Design a pipe connection for a furnace's larger water and gas lines. One design serves three places.

- Two sit in the chamber's water jacket, at its lowest and highest lines. The jacket is 304L, 4 mm thick, with an outside radius of 642 mm. The inner vessel is 20 mm behind it, and the water must pass freely between them. At the lower port a closed socket, 34 mm in diameter, stands 4 mm out of the vessel into the water. Its middle is 16 mm from the port's, along the chamber.
- The third sits in a flat 4 mm mild steel wall. A gas regulator screws in from one side and a hose elbow from the other.
- The hole in each wall is 42 mm.
- All fittings have a male G1 thread, 12 mm long.
- Water at 3 bar is the highest pressure. The gas is at 1 bar.
- Yearly need: 36.

One piece has to suit a curved water jacket and a flat wall with a fitting on each side. It is turned from 304L, which welds to the stainless jacket and to the mild steel wall, and does not rust in the water.

A 42 mm spigot, 6 mm long, fills the hole and comes 2 mm through the 4 mm wall. In the jacket that leaves about 18 mm in front of the inner vessel, and 14 mm in front of the socket at the lower port. Even 14 mm all round the port would give π × 33.25 × 14 = 1460 mm², more than the port's own 870 mm², so the water can spread out. Above the spigot the body grows to 48 mm. This 3 mm shoulder stops it on the wall.

The G1 port runs straight through. The body is 26 + 6 = 32 mm long, so two 12 mm threads that enter from opposite ends stay 8 mm apart.

The wall round the port is 4.4 mm at its thinnest. At 3 bar it sees only 0.3 × 33.25 / (2 × 4.4) = 1.1 MPa.

The part in FreeCAD (millimetres):

```python
"""Main coupling."""

import FreeCAD as App
import Part
from FreeCAD import Vector

JACKET_T = 4
G1 = 33.25
MAIN_BOSS_D, MAIN_COUPLING_H, COUPLING_SPIGOT = 42, 26, JACKET_T + 2

port = G1
boss = MAIN_BOSS_D
high = MAIN_COUPLING_H

spigot = Part.makeCylinder(boss / 2, COUPLING_SPIGOT, Vector(0, 0, -COUPLING_SPIGOT))
body = Part.makeCylinder((boss + 6) / 2, high)
bore = Part.makeCylinder(port / 2, COUPLING_SPIGOT + high + 2, Vector(0, 0, -COUPLING_SPIGOT - 1))
socket = body.fuse(spigot).cut(bore).removeSplitter()

result = socket
Part.show(result)
```
